- Outer side of a crawler's track frame. It carries the sprocket's outboard bearing and the sliding idler fork.
- Datum: sprocket axis, on the outer face; x toward the idler, z up.
- Bearing: shaft end at 0, 44 mm washer, two M14 bolts at x = ±65. The shaft sets its place.
- Fork: M12 bolts at x = 457 and 610, z = ±28. They travel 80 mm back and 27 on.
- A 30 mm hexagon at x = 257, 45 mm inboard, needs a spanner swung through 60°. A cover over it takes M5 screws at x = 92 and 304, z = ±36.
- Welded neighbours: floor plate, edge 26 mm inboard, underside at z = -68; top plate, edge 80 mm inboard, upper face at z = 66.
- Rollers keep the beam between z = -80 and 90.
- Side thrust at the idler: 1.9 kN in a laden turn, 4 kN at most.
- 60 a year.

The fork needs long slots in the very web that takes its side thrust, so strength decides the material: S355, 5 mm thick, laser-cut and folded with 7.5 mm inside the bends. A laden turn is estimated to stress the slotted web with 255 MPa, more than mild steel's 235. At 4 kN the skin beside an upper bolt may yield once, which is to be tested.

The section is a channel 134 mm high and 738 long. Its 80 mm top flange and 26 mm lower lip end where the top and floor plates begin. The four slots are 119 x 13, which gives an M12 bolt its 107 mm of travel. The bearing's bolt holes are 16.5 mm for M14, so the housing can settle where the shaft has put it, and a 50 mm hole passes the end washer. A 40 x 80 window lets the spanner swing. The M5 holes are tapped, so the cover needs no nuts inside.

CAD program (CadQuery, mm):

```python
"""Far outer beam. The brief's datum, the sprocket's axis on the outer face, lies here at x = -390, y = 0, z = 205; inboard is -y."""

import cadquery as cq

SPROCKET_X, WHEEL_Z = -390, 205
BEAM_Z0 = 137
BEAM_Z1 = 271
BEAM_T = 5
BEAM_R = 1.5 * BEAM_T  # inside the bends: the beams carry the idler's side thrust and are S355 of cold-forming quality
BEAM_X0, BEAM_X1, BEAM_FLANGE, BEAM_LIP = -471, 267, 80, 26
SLIDE_BOLTS = [(x, WHEEL_Z + z) for x in (67, 220) for z in (-28, 28)]
SLIDE_BACK, SLIDE_ON, SLOT_W = 80, 27, 13
SHAFT_HOLE_D, UNIT_SPAN = 50, 130  # UCFL207 flange unit: bore 35, two holes 130 apart
UNIT_HOLE_D = 16.5  # in the beam: the sprocket's bearing takes its place from the shaft, and is bolted up last
ACCESS_X = -192
ACCESS_SCREWS = [(x, y) for x in (-106, 106) for y in (-36, 36)]
JACK_WINDOW = (-133, 40, 80)  # middle, length, height: a spanner swings a sixth of a turn in it


def circles(points, diameter):
    return cq.Workplane("XZ").pushPoints(points).circle(diameter / 2).extrude(BEAM_T)


def channel():
    """The folded channel along x: the web's outer face on y = 0, flanges toward -y."""
    return (
        cq.Workplane("YZ", origin=(BEAM_X0, 0, 0))
        .polyline([
            (-BEAM_FLANGE, BEAM_Z1),
            (0, BEAM_Z1),
            (0, BEAM_Z0),
            (-BEAM_LIP, BEAM_Z0),
            (-BEAM_LIP, BEAM_Z0 + BEAM_T),
            (-BEAM_T, BEAM_Z0 + BEAM_T),
            (-BEAM_T, BEAM_Z1 - BEAM_T),
            (-BEAM_FLANGE, BEAM_Z1 - BEAM_T),
        ])
        .close()
        .extrude(BEAM_X1 - BEAM_X0)
        .edges("|X and >>Y[-2]").fillet(BEAM_R)  # inside the bends
        .edges("|X and >Y").fillet(BEAM_R + BEAM_T)  # outside the bends
    )


BEAM_SCREWS = [(ACCESS_X + x, WHEEL_Z + z) for x, z in ACCESS_SCREWS]


def slide_slots(bolts, width, overrun):
    return (
        cq.Workplane("XZ")
        .pushPoints([(x + (SLIDE_ON - SLIDE_BACK) / 2, z) for x, z in bolts])
        .slot2D(SLIDE_BACK + SLIDE_ON + overrun, width)
        .extrude(BEAM_T)
    )


def make_far_outer_beam():
    window_x, window_l, window_h = JACK_WINDOW
    window = (
        cq.Workplane("XZ")
        .center(window_x, WHEEL_Z)
        .rect(window_l, window_h)
        .extrude(BEAM_T)
        .edges("|Y").fillet(8)
    )
    unit_holes = [(SPROCKET_X + x, WHEEL_Z) for x in (-UNIT_SPAN / 2, UNIT_SPAN / 2)]
    return (
        channel()
        .cut(slide_slots(SLIDE_BOLTS, SLOT_W, 12))
        .cut(circles([(SPROCKET_X, WHEEL_Z)], SHAFT_HOLE_D))
        .cut(circles(unit_holes, UNIT_HOLE_D))
        .cut(window)
        .cut(circles(BEAM_SCREWS, 5))
    )


result = make_far_outer_beam()
```
